When a light panel is rolled about, its mains plug can creep out of the inlet. This part holds the plug in and is worked by hand, without tools.

- Pivots: 1.8 mm eyes through two posts, 40 mm apart and 5 mm thick, with their common axis 5.5 mm above the inlet's flange.
- Plug: a C13 connector, 24 mm wide where it enters. Its back stands 30 mm above the flange.
- A boot 10.5 mm thick leaves the middle of that back; its axis is offset 4 mm from the pivot axis.
- The part must snap onto the boot, bear on the connector's back, and swing clear to either side so the plug can be pulled.
- It is flexed at every use, in dry rooms.
- Quantity: 3,000 a year.

A single bent wire can be hinge, spring and catch at once. I use 1.6 mm stainless spring steel 301, formed on a CNC wire bender, which needs no press tool at 3,000 a year. Every bend has a 2 mm centreline radius.

The two ends turn outward through the eyes and finish flush with the posts' outer sides. The legs are 32 mm apart on centre, so 30.4 mm is free for the 24 mm connector.

They rise 28 mm and turn inward, then the wire forms a U-shaped saddle. Its throat is 9.4 mm, so the 10.5 mm boot springs it open by 1.1 mm and then sits in the wider part behind. The saddle leans 15° toward the inlet. Its far end therefore comes down to 5.5 + 25.3 − 0.8 = 30 mm above the flange, where it meets the connector's back.

CAD program (CadQuery, mm):

```python
"""Plug retainer. The origin is on the pivot axis, midway between the posts and 5.5 above the inlet's flange.
Z points away from the flange. The boot's axis is at X = 4, and the saddle swings off it toward +X."""

import math

import cadquery as cq

INLET_SCREWS = 40
POST_AF = 5
WIRE = 1.6
WIRE_R = 2
BAIL_W = 32
BAIL_L = 28
BAIL_DIP, BAIL_LEAN, BAIL_MOUTH, BAIL_SADDLE = 10.5, 15, 9.6, 16  # the saddle narrows to a throat of 9.4, which snaps over the boot
SADDLE = cq.Vector(BAIL_DIP * math.cos(math.radians(BAIL_LEAN)), 0,
                   -BAIL_DIP * math.sin(math.radians(BAIL_LEAN)))  # it leans in, to bear on the connector's back
BAIL_HALF = [(0, (INLET_SCREWS + POST_AF) / 2, 0), (0, BAIL_W / 2, 0), (0, BAIL_W / 2, BAIL_L),
             (0, BAIL_MOUTH / 2, BAIL_L), (SADDLE.x, BAIL_SADDLE / 2, BAIL_L + SADDLE.z)]
BAIL = BAIL_HALF + [(x, -y, z) for x, y, z in reversed(BAIL_HALF)]

path = cq.Wire.makePolygon(BAIL).fillet(WIRE_R)
bail = cq.Workplane("XZ", origin=BAIL[0]).circle(WIRE / 2).sweep(path)

result = bail
```
